To turn a gear motor's drive through 90 degrees and slow it 3.36 times, a pinion has to mesh with a 37-tooth spiral bevel wheel of module 1.6, with a 20 degree pressure angle, -0.3 profile shift, 30 degree right-hand spiral and 10 mm face. Measured from the point where the two axes cross, the motor shaft ends at 32 mm and is bored 11 mm wide for 12 mm, then 9 mm wide to a depth of 21 mm; a shaft with teeth up to 24.6 mm across runs through the crossing point. The pinion turns at 1,400 rpm in gear oil and sees 6.7 Nm in a jam, and the works that will make 20,000 a year has no bevel generator and can't grind tooth flanks.

A ratio of 3.36 to 37 teeth gives 11 teeth, cut left-hand to mesh with the right-hand wheel. In a jam, 6.7 Nm at the mean radius of 7.4 mm is 0.91 kN; over 10 x 1.16 mm, with a form factor of about 2.6, the tooth root sees some 205 MPa. I therefore use case-hardened 20MnCr5, turned from bar, with the teeth milled on five axes. The flanks stay as cut, so each tooth is thinned for backlash and eased at its ends, tip and root, to bear in the middle. Behind the teeth the neck is 14.4 mm, below the 15.1 mm root circle, so the cutter runs out freely. The front face stands 7 mm clear of the crossing shaft's teeth. An 11.02 mm shank presses into the 11 mm bore and centres the pinion. The 9 mm tip behind it is knurled as a second hold.

CAD program (FreeCAD, mm):

```python
"""Bevel pinion."""

import FreeCAD as App
import Part
from FreeCAD import Vector
from math import acos, asin, atan, cos, degrees, hypot, log, pi, radians, sin, tan

EDGE = 0.5
SHRINK = 0.04
PRESSURE_ANGLE, SHIFT, THINNING = 20, 0.3, 0.075  # two thinned teeth give 0.15 of backlash
BEVEL_MODULE, BEVEL_PINION_TEETH, BEVEL_WHEEL_TEETH = 1.6, 11, 37
BEVEL_FACE, SPIRAL, CROWN = 10, 30, 0.02  # ends, tips and roots of the teeth are eased, so that they bear in the middle
CONE = BEVEL_MODULE * hypot(BEVEL_PINION_TEETH, BEVEL_WHEEL_TEETH) / 2
PINION_MOUNT = 32
PINION_NECK, SHANK_D, SHANK_L = 14.4, 11, 12  # the ground shank enters first and centres the pinion
KNURL_D, KNURL_L = 9, 8  # its straight-knurled tip bites into the motor shaft at any angle; drawn plain
ORIGIN, AXIS = Vector(0, 0, 0), Vector(0, 0, 1)


def turned(profile):
    """Revolves an outline of (diameter, z) about Z."""
    points = [Vector(d / 2, 0, z) for d, z in profile]
    return Part.Face(Part.makePolygon(points + points[:1])).revolve(ORIGIN, AXIS, 360)


def shaft(outline):
    return turned([(0, outline[0][1]), *outline, (0, outline[-1][1])])


def tooth_gap(teeth, module, shift, helix, thinning=THINNING, crown=0, curl=0):
    """The gap between two involute teeth, square to the axis, centred on +X; crown eases tip and root, curl bends both flanks one way."""
    normal, r = radians(PRESSURE_ANGLE), teeth * module / cos(radians(helix)) / 2
    base = r * cos(atan(tan(normal) / cos(radians(helix))))
    root, top = r - module * (1.25 - shift), r + module * (1.1 + shift)

    def flank(radius, side):
        pitch, here = acos(base / r), acos(min(base / radius, 1))
        thinner = thinning + crown * ((radius - r) / module - shift) ** 2
        half = (pi / 2 - 2 * shift * tan(normal)) / teeth + thinner / 2 / r + (tan(here) - here) - (tan(pitch) - pitch)
        angle = side * half + curl * hypot(radius * cos(half) - r, radius * sin(half)) ** 2
        return Vector(radius * cos(angle), radius * sin(angle), 0)

    start = root + 0.25 * module
    left, right = [[flank(start + (top - start) * k / 5, side) for k in range(6)] for side in (1, -1)]
    rising, falling = Part.BSplineCurve(), Part.BSplineCurve()
    rising.interpolate(left)
    falling.interpolate(right[::-1])
    outside = Vector(top + module / 2, 0, 0)
    return Part.Wire([
        rising.toShape(),
        Part.LineSegment(left[-1], outside).toShape(),
        Part.LineSegment(outside, right[-1]).toShape(),
        falling.toShape(),
        Part.Arc(right[0], Vector(root, 0, 0), left[0]).toShape(),
    ])


def pitch_angle(teeth):
    return asin(teeth * BEVEL_MODULE / 2 / CONE)


def tooth_zone(teeth, shift):
    """A bevel blank's corners from the apex: under the toe, toe tip, heel tip, under the heel."""
    a, module, toe = pitch_angle(teeth), BEVEL_MODULE * cos(radians(SPIRAL)), 1 - BEVEL_FACE / CONE
    tip, under = module * (1 + shift), module * (shift - 1.5)
    return [(2 * f * (CONE * sin(a) + h * cos(a)), f * (CONE * cos(a) - h * sin(a))) for f, h in ((toe, under), (toe, tip), (1, tip), (1, under))]


def spiral_gap(teeth, shift, hand):
    """One gap of a spiral bevel gear, lofted through sections on the back cones."""
    a, sections = pitch_angle(teeth), []
    curl = hand * tan(radians(SPIRAL)) / tan(a) / (2 * CONE ** 2)  # a flat section's rim lies further from the apex, and so further along the spiral
    for along in (1, 0.5, 0, -0.5, -1):
        gap = tooth_gap(teeth / cos(a), BEVEL_MODULE * cos(radians(SPIRAL)), shift, SPIRAL, THINNING + CROWN * along ** 2, CROWN, curl)
        heel = gap.translated(Vector(-CONE * tan(a), 0, CONE)).rotated(ORIGIN, Vector(0, 1, 0), degrees(a))
        f = (CONE - BEVEL_FACE / 2 + along * (BEVEL_FACE / 2 + 1)) / CONE
        turn = hand * degrees(tan(radians(SPIRAL)) * log(f) / sin(a))
        sections.append(heel.scaled(f, ORIGIN).rotated(ORIGIN, AXIS, turn))
    return Part.makeLoft(sections, True, False, False, 8)


def bevel_pinion_outline(shank=SHANK_D + SHRINK / 2):
    _, toe, heel, under = tooth_zone(BEVEL_PINION_TEETH, SHIFT)
    step, end = PINION_MOUNT + SHANK_L, PINION_MOUNT + SHANK_L + KNURL_L
    return [toe, heel, (PINION_NECK, under[1]), (PINION_NECK, PINION_MOUNT), (shank, PINION_MOUNT), (shank, step - (shank - KNURL_D) / 2),
            (KNURL_D, step), (KNURL_D, end - EDGE), (KNURL_D - 2 * EDGE, end)]


gap = spiral_gap(BEVEL_PINION_TEETH, SHIFT, -1)
gaps = [gap.rotated(ORIGIN, AXIS, 360 * k / BEVEL_PINION_TEETH) for k in range(BEVEL_PINION_TEETH)]
pinion = shaft(bevel_pinion_outline()).cut(gaps)

# the blank's seam runs across the conical tooth tips, which removeSplitter leaves split
unified = Part.ShapeUpgrade.UnifySameDomain(pinion)
unified.build()

result = unified.shape()
Part.show(result)
```
